Six bearing eyes on a palletizing arm need closing: 1,800 covers a year. The cover also holds the outer ring of a taper bearing, and so sets its preload.

Measured from the eye's end face:

- The bore is 68 H7. The bearing's outer ring lies 11 mm deep, under a shim ring 55 × 68 that is about 1 mm thick and chosen at assembly.
- Inside four of the eyes, a 52 mm nut reaches to 3 mm below the face, and a 35 mm pin end to 1 mm below it. The other two, on the wrist's fork, have no nut, and their 40 mm pin ends 11 mm below the face.
- Six M6 threads, 15 deep, lie on an 84 mm circle. The eye is about 102 mm across, or 110 mm on the wrist's fork.
- In a crash the ring pushes outward with about 14 kN.
- Grease stays in; dust and hose water stay out.
- Nothing should stand out that could catch the cable sleeve.

This is a lid that must also press, so it gets a spigot. At 10 mm long it reaches the shim, and the shim's thickness then sets the preload without any turning to fit.

C45 is turned from bar in one clamping for spigot, groove and face. The spigot is hollowed to 58 mm, which clears the nut by 3 mm all round. The hollow ends 1 mm above the eye's face, 2 mm from the pin's end, and leaves a 9 mm roof.

A 2 mm O-ring in the spigot is squeezed by a fifth and seals in the same bore that centres the cap; the wall under its groove is still 3.4 mm.

The 14 kN makes 2.3 kN for each of six M6 screws, which is little. Their heads sink 6.5 mm into the 10 mm flange, so the outside is flat, with 3.5 mm of steel under each head.

The part in OpenSCAD (millimetres):

```openscad
/* Pivot cap. */

$fn = 192;

LEAD = 0.8;  // lead-in chamfers
SLIP = 0.03;
CLEARANCE = 6.6;  // M6
COUNTERBORE = 11;

PIN_BEARING = [40, 68, 19];  // 32008
CAP = 100;
CAP_THICK = 10;
CAP_CIRCLE = 84;
CAP_SPIGOT = 10;
CAP_CORD = 2;

hollow = 58;
roof = 1;
head_depth = 6.5;
eps = 0.5;

// The groove for an O-ring on a pilot, which squeezes it by a fifth.
function cord_groove(diameter, middle, cord) =
    let (
        r = (diameter - SLIP) / 2,
        floor_r = diameter / 2 - 0.8 * cord,
        low = middle - 0.7 * cord,
        high = middle + 0.7 * cord
    )
    [[r, low], [floor_r, low], [floor_r, high], [r, high]];

// its spigot presses a bearing's outer ring through a shim
module cap_section(outside, seat, spigot, hollow, roof) {
    r = outside / 2;
    pilot = (seat - SLIP) / 2;
    polygon(concat(
        [
            [0, roof],
            [hollow / 2, roof],
            [hollow / 2, -spigot],
            [pilot - LEAD, -spigot],
            [pilot, -spigot + LEAD]
        ],
        cord_groove(seat, -spigot / 2, CAP_CORD),
        [
            [pilot, 0],
            [r - 0.5, 0],
            [r, 0.5],
            [r, CAP_THICK - 1],
            [r - 1, CAP_THICK],
            [0, CAP_THICK]
        ]
    ));
}

// A counterbored screw hole, down from its mouth at z = 0.
module screw_hole() {
    translate([0, 0, -CAP_THICK - 1])
        cylinder(d = CLEARANCE, h = CAP_THICK + 1 + eps);
    translate([0, 0, -head_depth])
        cylinder(d = COUNTERBORE, h = head_depth + eps);
}

module pivot_cap() {
    difference() {
        rotate_extrude()
            cap_section(CAP, PIN_BEARING[1], CAP_SPIGOT, hollow, roof);

        // screws
        for (k = [0:5])
            rotate([0, 0, 30 + 60 * k])
                translate([CAP_CIRCLE / 2, 0, CAP_THICK])
                    screw_hole();
    }
}

pivot_cap();
```
